- What it does: the tread in the middle of a gripping foot. It takes the rover's weight and keeps stones off a cord spool.
- Datum: ground plane z = 0, foot's axis.
- Above: a flat frame at z = 35, with 3.2 holes at radius 18.5, ±115°. Screws of 2.9 × 13 come down through its 4 mm.
- Inside: the spool, 22 in diameter, from z = 26.4 to 33.4.
- Three cords leave it near 75°, 195° and 315°, anywhere between z = 24 and 35.
- Around: gripping carriages swing in to radius 30.
- Load: 22 N in normal stance, 65 N if the whole rover comes down on one foot.
- Dry rock, indoors; 15 a year.

Height is given, so the choice is how much material to put under the load. A closed cup does both jobs: its floor is the tread, and its wall carries the weight and shields the spool.

It is printed in PETG, standing on its tread, and needs no supports. The cup is 44 mm in diameter, 8 mm clear of the carriages. With a wall of 1.6 mm, 65 N gives 0.3 MPa, so wear on rock matters more than strength. The floor is therefore 3 mm, and its edge is chamfered 1.5 mm so that it rides over grains.

Two bosses of 7 mm grow out of the wall for the screws. Their 2.5 mm holes are 11 mm deep, for the 9 mm of screw that arrives.

Three notches, 7 mm wide, run 11 mm down from the rim. The cords move up and down in them, and the cup slips on with the cords in place.

The model, in OpenSCAD:

```openscad
// Sole. Takes the robot's weight and shields the spool; the cords leave by three notches.

$fn = 96;
eps = 0.01;

PILOT = 2.5;  // 2.9 thread-forming screws in printed plastic
EAR_T = 2.5;
HORN_FOOT = 12.1;
PLATE = 2;
POST_L = 70;
FRAME_TOP = -PLATE - POST_L;
FRAME_T = 4;
WINCH_PAD = 4;
FRAME_BOTTOM = FRAME_TOP - FRAME_T;
WINCH_Z = FRAME_TOP + WINCH_PAD + EAR_T;
CLAW_TRAVEL = 12;
SPOOL_H = 7;
CORD_Z = WINCH_Z - HORN_FOOT - SPOOL_H / 2;
SERIES_Z = CORD_Z - CLAW_TRAVEL / 2;
SOLE_D = 44;
SOLE_WALL = 1.6;
SOLE_Z = -111;
SOLE_SCREW_R = 18.5;
SOLE_SCREW_AT = [115, -115];

TOWER_ANGLES = [60, 180, 300];

high = FRAME_BOTTOM - SOLE_Z;
chamfer = 1.5;
notch = FRAME_BOTTOM - SERIES_Z;

module slot(length, width) {
    hull()
        for (x = [-length / 2, length / 2])
            translate([x, 0]) circle(d = width);
}

module body() {
    cylinder(r1 = SOLE_D / 2 - chamfer, r2 = SOLE_D / 2, h = chamfer);
    translate([0, 0, chamfer])
        cylinder(d = SOLE_D, h = high - chamfer);
}

module room() {
    offset(r = 0.8) offset(delta = -0.8)
        difference() {
            circle(SOLE_D / 2 - SOLE_WALL);
            for (a = SOLE_SCREW_AT)
                rotate(a) translate([SOLE_SCREW_R + 3, 0]) slot(6, 7);
        }
}

module sole() {
    difference() {
        body();

        translate([0, 0, 3])
            linear_extrude(high) room();

        for (a = SOLE_SCREW_AT)
            rotate(a) translate([SOLE_SCREW_R, 0, high - 11])
                cylinder(d = PILOT, h = 11 + eps);

        for (a = TOWER_ANGLES)
            rotate(a + 15) translate([SOLE_D / 2 - 1 - 6 / 2, -7 / 2, high - notch])
                cube([6, 7, notch + eps]);
    }
}

sole();
```
